A servo's lead leaves its case through a notch in the end wall. I need the piece that fills the notch, keeps the lead off the hard edges, and keeps tugs and bends away from the solder joints.

The lead is three separate wires, each 1.2 mm across, lying side by side along the seam. The notch is in the rear cover's wall, which is 1.7 mm thick. It is 6.1 mm wide and runs 3.4 mm deep from the seam. The middle case's rim, 0.8 mm wide with its inner 0.3 mm bevelled, closes the outer part of its open side when the case is screwed together. Behind the rim, the middle case stands at least 1.2 mm back from the seam. Inside, screw posts stand 5.9 mm to each side of the notch's centre. Outside, a moving bracket sweeps past 16 mm from the wall.

The part is threaded on the lead before soldering and dropped into the notch by hand. It meets some gear grease. There is one in each servo, so 30,000 a year.

The case halves close on this part, so I let them do the gripping. It is moulded in NBR, which is soft enough to squeeze and stands grease.

The neck is 6 mm wide and 4 mm high, in a notch only 3.4 mm deep. Closing the case squeezes it by 0.6 mm and tightens it on the wires, but only under the rim: 0.5 mm of the neck's length takes the full squeeze, the next 0.3 mm takes less, and the last 1 mm isn't pressed. Their way through is a slot of 3.6 x 1.2 mm, the exact outline of three wires side by side, so the squeeze starts to grip at once.

A flange on each side of the wall, 1 mm thick and 0.8 mm proud all round, stops the grommet from being pulled out or pushed in. The neck between them is 1.8 mm long, 0.1 more than the wall.

Outside, a 3.5 mm snout tapers by 8 degrees a side, so the lead bends gradually. It ends 4.5 mm from the wall, well short of the bracket. How much pull it holds needs a test.

The model, in CadQuery:

```python
"""Grommet. X runs inward from the case's end face."""

import cadquery as cq

SLIP = 0.1  # the neck is this much longer than the wall is thick
REAR_WALL = 1.7
WIRE_D = 1.2
NECK_W, NECK_H, GROMMET_FLANGE, GROMMET_LIP, SNOUT_L, SNOUT_TAPER = 6, 4, 1, 0.8, 3.5, 8

neck = cq.Workplane("YZ").rect(NECK_W, NECK_H).extrude(REAR_WALL + SLIP)
flanges = (
    cq.Workplane("XY")
    .pushPoints([(-GROMMET_FLANGE / 2, 0), (REAR_WALL + SLIP + GROMMET_FLANGE / 2, 0)])
    .box(GROMMET_FLANGE, NECK_W + 2 * GROMMET_LIP, NECK_H + 2 * GROMMET_LIP)
)
snout = (
    cq.Workplane("ZY", origin=(-GROMMET_FLANGE, 0, 0))
    .placeSketch(cq.Sketch().rect(NECK_H, NECK_W + 0.4).vertices().fillet(1))
    .extrude(SNOUT_L, taper=SNOUT_TAPER)
)
wire_slot = cq.Workplane("YZ").slot2D(3 * WIRE_D, WIRE_D).extrude(2 * SNOUT_L, both=True)

result = neck.union(flanges).union(snout).cut(wire_slot)
```
